- Closes a throw-away sample vial: pushed on with up to 50 N, twisted off anticlockwise by gloved fingers.
- All heights are measured down from the vial's rim, on its axis.
- Mouth: 13 mm bore, opening to 13.3 mm over the top 0.5 mm. It must be sealed here.
- Neck: 14.4 mm outside. Barbs of 15.2 mm have a level underside 7.1 mm down; below it a groove runs to 8.9 mm. A ledge lies at 9.9 mm.
- Two opposite ramps rise from the groove at 45 degrees, in channels 2.3 mm wide, measured square to the slope. Gabled ribs, up to 15.2 mm across, cover them and must be able to turn the descending cap.
- Room: 18.5 mm across, 1.6 mm above the rim.
- 0.5 bar inside, or 6.6 N of lift.
- Water, ethanol and toluene vapour, -20 to 50 °C.
- Quantity: 5,000,000 a year.

One PP moulding has to seal, latch and grip. A hollow plug, 13.2 mm across, is squeezed by 0.2 mm in the bore. Its 12.7 mm nose leads it into the mouth. The ceiling stops on the rim, and the skirt ends 9.7 mm down, 0.2 mm short of the ledge, so the rim seats first.

Two opposite lugs reach in to 14.6 mm and catch 0.3 mm under the barbs. Below they are V-shaped at 45 degrees, to slide off the ribs and bear flat on the ramps. Their tops slope at 45 degrees too. That wedges the ceiling onto the rim and lets the warm cap strip off a plain core, with rounded corners so that the steel doesn't shave the lugs.

The skirt is 0.7 mm thick, thin enough to go oval at the snap. Fifty-six ribs give grip. The flutes between them open toward the top, so they draw from the mould.

The part in CadQuery (millimetres):

```python
"""Cap. Its heights count up from the foot of the skirt, 9.7 mm below the vial's rim.

VIAL_H and LEDGE_Z count up from the vial's foot, GROOVE_Z and BARB_Z from its ledge.
The feet of the two ramps face -Y and +Y.
"""

from math import radians, tan
import cadquery as cq

DRAFT = tan(radians(0.5))
LEAD_IN_W, LEAD_IN_H = 0.15, 0.5  # in the mouths of vial and cap
VIAL_H, LEDGE_Z = 55.9, 46
MOUTH_D = 13
BARB_D = 15.2
GROOVE_Z, GROOVE_H = 1, 1.8
STARTS = 2  # ramps on the vial; the cap has a lug for each
RAMP_ANGLE = 45
CAP_D, CAP_H, CAP_ROUND = 16.8, 10.8, 1
RIBS, BAND_H = 56, 1.5
FLUTE_R, FLUTE_DEPTH, FLUTE_RUN_OUT = 0.25, 0.1, 0.4
TOP_T, CEILING_ROUND = 1.1, 0.3
SKIRT_BORE = BARB_D + 0.2
LUG_D = BARB_D - 0.6  # across the tips; shallow enough to strip off the core
LUG_W, LUG_ROUND = 2.4, 0.2  # a V with the slope of the ramps
LUG_BACK = 45  # slope of its top, which strips off the core and wedges under the barb
LUG_TIP_ROUND, LUG_ROOT_ROUND = 0.3, 0.4  # at both ends of that slope, so that the core's edge doesn't shave it
LUG_PRELOAD = 0.05  # this much higher than the barb's underside, so that it draws the ceiling onto the rim
LUG_PLAY = 0.1  # over the groove's floor
LUG_TURN = -55  # from the foot of the ramp, as snapped on
PLUG_D = MOUTH_D + 0.2  # tight in the mouth; both are held to 0.05
PLUG_NOSE_D, PLUG_BORE = 12.7, 11.8
PLUG_H, CREST_DROP, CREST_ROUND = 1.5, 0.9, 1.2  # down from the ceiling
BARB_Z = GROOVE_Z + GROOVE_H
CEILING_Z = CAP_H - TOP_T
CAP_Z = VIAL_H - CEILING_Z  # the rim bears on the ceiling
LUG_Z = LEDGE_Z + GROOVE_Z + LUG_PLAY - CAP_Z  # point of the V, before it is rounded


def corner(x, y):
    return cq.selectors.NearestToPointSelector((x, y, 0))


def revolved(sketch):
    return cq.Workplane("XZ").placeSketch(sketch).revolve(360, (0, 0, 0), (0, 1, 0))


crest_z, nose_z = CEILING_Z - CREST_DROP, CEILING_Z - PLUG_H
skirt_top_r, plug_top_r = SKIRT_BORE / 2 - DRAFT * (CEILING_Z - LEAD_IN_H), PLUG_BORE / 2 - DRAFT * PLUG_H
rib_draft = DRAFT * (CAP_H - BAND_H)
shoulder_z = LUG_Z + LUG_W / 2 * tan(radians(RAMP_ANGLE))
back = tan(radians(LUG_BACK))
catch_z = LEDGE_Z + BARB_Z - CAP_Z + LUG_PRELOAD - (BARB_D - LUG_D) / 2 * back
root_r = SKIRT_BORE / 2 - DRAFT * (catch_z - LEAD_IN_H)
root_z = catch_z + (root_r - LUG_D / 2) * back

# Lugs: pointed below, to slide off the guide ribs and to bear flat on the ramps
lug_profile = (
    cq.Sketch()
    .polygon([(0, LUG_Z), (LUG_W / 2, shoulder_z), (LUG_W / 2, CEILING_Z), (-LUG_W / 2, CEILING_Z),
              (-LUG_W / 2, shoulder_z), (0, LUG_Z)])
    .vertices(corner(0, LUG_Z)).fillet(LUG_ROUND)
    .reset()
)
lug = cq.Workplane("XZ").placeSketch(lug_profile).extrude(SKIRT_BORE / 2)
cap = cq.Workplane()
for k in range(STARTS):
    cap = cap.add(lug.rotate((0, 0, 0), (0, 0, 1), LUG_TURN + 360 / STARTS * k))
cap = cap.combine()

# Their tips and sloped tops
tips = (
    cq.Sketch()
    .polygon([(0, 0), (LUG_D / 2, 0), (LUG_D / 2, catch_z), (root_r, root_z), (root_r, CAP_H), (0, CAP_H), (0, 0)])
    .vertices(corner(LUG_D / 2, catch_z)).fillet(LUG_TIP_ROUND)
    .reset()
    .vertices(corner(root_r, root_z)).fillet(LUG_ROOT_ROUND)
    .reset()
)
cap = cap.cut(revolved(tips))

# Skirt and top; under the top hangs the plug seal, with a rounded nose and no undercut
shell = (
    cq.Sketch()
    .polygon([(SKIRT_BORE / 2 + LEAD_IN_W, 0), (CAP_D / 2, 0), (CAP_D / 2, BAND_H), (CAP_D / 2 - rib_draft, CAP_H),
              (0, CAP_H), (0, CEILING_Z),
              (plug_top_r, CEILING_Z), (PLUG_BORE / 2, nose_z), (PLUG_NOSE_D / 2, nose_z),
              (PLUG_D / 2, crest_z), (PLUG_D / 2, CEILING_Z),
              (skirt_top_r, CEILING_Z), (SKIRT_BORE / 2, LEAD_IN_H), (SKIRT_BORE / 2 + LEAD_IN_W, 0)])
    .vertices(corner(CAP_D / 2, CAP_H)).fillet(CAP_ROUND)
    .reset()
    .vertices(corner(PLUG_D / 2, crest_z)).fillet(CREST_ROUND)
    .reset()
    .vertices(corner(skirt_top_r, CEILING_Z)).fillet(CEILING_ROUND)
    .reset()
    .vertices(corner(plug_top_r, CEILING_Z)).fillet(CEILING_ROUND)
    .reset()
)
cap = cap.union(revolved(shell))

# Flutes between the grip ribs, open toward the top; below, they run out into the band without a notch
flute = (
    cq.Workplane("XZ")
    .polyline([(0, BAND_H - FLUTE_RUN_OUT), (FLUTE_R, BAND_H + FLUTE_RUN_OUT), (FLUTE_R + rib_draft, CAP_H),
               (0, CAP_H)])
    .close()
    .revolve(360, (0, 0, 0), (0, 1, 0))
    .val()
)
flutes = (
    cq.Workplane()
    .polarArray(CAP_D / 2 + FLUTE_R - FLUTE_DEPTH, 0, 360, RIBS)
    .eachpoint(lambda loc: flute.moved(loc))
)
result = cap.cut(flutes)
```
